Design the last gear of a small toy gearbox. It turns the axle of a rubber track at about 130 rpm, with 0.05 N m in steady use and 0.25 N m when stalled. Identical gearboxes sit left and right, so the axle must be able to enter from either end. The axle is cross-shaped, 5.0 mm over ribs 1.8 mm thick.

All heights are from the housing's middle plane. The driving gear has 10 teeth, module 0.5, 20°, profile shift +0.3; its axis is 11.75 mm away and its teeth span 0.7 to 6.4. Below them, from -1.3 to 0.7, the same piece carries a wheel of 15.65 mm outside diameter. The ratio must be 3.6.

The housing's outer faces are at ±9.9. The bearing bores there are 1.2 mm long, 7.47 mm wide at the plus end and 7.30 mm at the minus end. Thrust faces stand at 1.45 and 6.25. Dry running, little grease; 120,000 a year.

A ratio of 3.6 on 10 teeth means 36 teeth. With the same +0.3 shift they fit the 11.75 mm centre distance. The toothed wheel is 4.5 mm wide, which leaves 0.15 mm of play to each thrust face.

The neighbour's large wheel comes within 3.93 mm of this axis, so the hub can be little over 7.4 mm in diameter: that leaves 0.2 mm. Around the axle's ribs this still gives walls of 1.0 to 1.2 mm. The hubs run out to both housing faces and are the bearing journals themselves, so no bushes are needed.

The cross socket goes right through. It narrows from both ends to the housing's middle plane, where it is 0.08 mm tight on the axle; two mould cores meet there.

At stall a tooth takes 0.25 / 0.009 = 28 N. With a form factor of 0.4 that is 28 / (4.5 × 0.5 × 0.4) = 31 MPa, which PA6 stands for short spells. It is moulded, and PA6 also slides well as a journal.

The part in build123d (millimetres):

```python
"""Output gear. Its cross socket goes right through, so that one gear motor serves either side.
Z = 0 is the lower face of the toothed wheel, 1.6 above the housing's middle plane."""

import math
from build123d import *

DRAFT = 0.6
AXLE_D, AXLE_RIB = 5, 1.8
GRIP = 0.08
MODULE, SHIFT, BACKLASH = 0.5, 0.3, 0.08
OUTPUT_TEETH = 36
OUTPUT_Z = 1.6
OUTPUT_W = 4.5
HUB_D = 7.4
CASE_HALF = 9.9


def polar(r, angle):
    return r * math.cos(math.radians(angle)), r * math.sin(math.radians(angle))


def discs(d, *spots):
    with BuildSketch() as sketch:
        with Locations(*(spots or [(0, 0)])):
            Circle(d / 2)
    return sketch.sketch


def cross(*spots, size=-GRIP):
    """Section of the kit's cross axle; by default the hole that grips it."""
    with BuildSketch() as sketch:
        Rectangle(2 * AXLE_D, AXLE_RIB + size)
        Rectangle(AXLE_RIB + size, 2 * AXLE_D)
        Circle((AXLE_D + size) / 2, mode=Mode.INTERSECT)
    return Sketch([Pos(*spot) * sketch.face() for spot in spots or [(0, 0)]])


def prism(sketch, start, end, draft=DRAFT):
    """Solids of a sketch between two heights; they narrow from start to end."""
    rise = Vector(0, 0, abs(end - start))
    solids = [Solid.extrude_taper(face, rise, draft) if draft else Solid.extrude(face, rise) for face in sketch.faces()]
    return [Pos(0, 0, start) * (solid if end > start else solid.mirror(Plane.XY)) for solid in solids]


def boss(sketch, start, end, draft=DRAFT):
    add(prism(sketch, start, end, draft))


def pocket(sketch, start, end, draft=DRAFT):
    add(prism(sketch, start, end, draft), mode=Mode.SUBTRACT)


def flare(size, depth):
    """A size at the mouth of a drafted hole that has the given size at that depth."""
    return size + 2 * depth * math.tan(math.radians(DRAFT))


def cross_socket(spots, mouth, waist):
    """A cross hole that narrows from its mouth to grip the axle at its waist, with a lead-in."""
    pocket(cross(*spots, size=flare(-GRIP, abs(mouth - waist))), mouth, waist)
    pocket(discs(AXLE_D - 0.4, *spots), mouth, mouth + math.copysign(0.8, waist - mouth), 45)


def toothed(teeth, flank):
    """A toothed outline from one flank: (radius, half thickness) from root to tip, three points."""
    with BuildSketch() as sketch:
        with BuildLine():
            for k in range(teeth):
                rising, falling, following = ([polar(r, 360 * n / teeth + side * math.degrees(half / r)) for r, half in flank] for n, side in ((k, -1), (k, 1), (k + 1, -1)))
                ThreePointArc(*rising)
                Line(rising[-1], falling[-1])
                ThreePointArc(*falling)
                Line(falling[0], following[0])
        make_face()
    return sketch.sketch


def spur(teeth, shift):
    """Involute teeth, 20 degrees, with one tooth on +X."""
    pitch, pressure = MODULE * teeth / 2, math.radians(20)
    base, root, tip = pitch * math.cos(pressure), pitch - MODULE * (1.25 - shift), pitch + MODULE * (0.95 + shift)
    thick = MODULE * (math.pi / 2 + 2 * shift * math.tan(pressure)) - BACKLASH

    def half(r):
        slant = math.acos(min(base / r, 1))
        return r * (thick / (2 * pitch) + math.tan(pressure) - pressure - math.tan(slant) + slant)

    return toothed(teeth, [(r, half(r)) for r in (root, (root + tip) / 2, tip)])


with BuildPart() as part:
    boss(spur(OUTPUT_TEETH, SHIFT), 0, OUTPUT_W, 0)
    ends = (CASE_HALF - OUTPUT_Z, -CASE_HALF - OUTPUT_Z)
    for start, end in zip((OUTPUT_W, 0), ends):
        boss(discs(HUB_D), start, end)
    for end in ends:
        cross_socket([(0, 0)], end, -OUTPUT_Z)

result = part.part
```
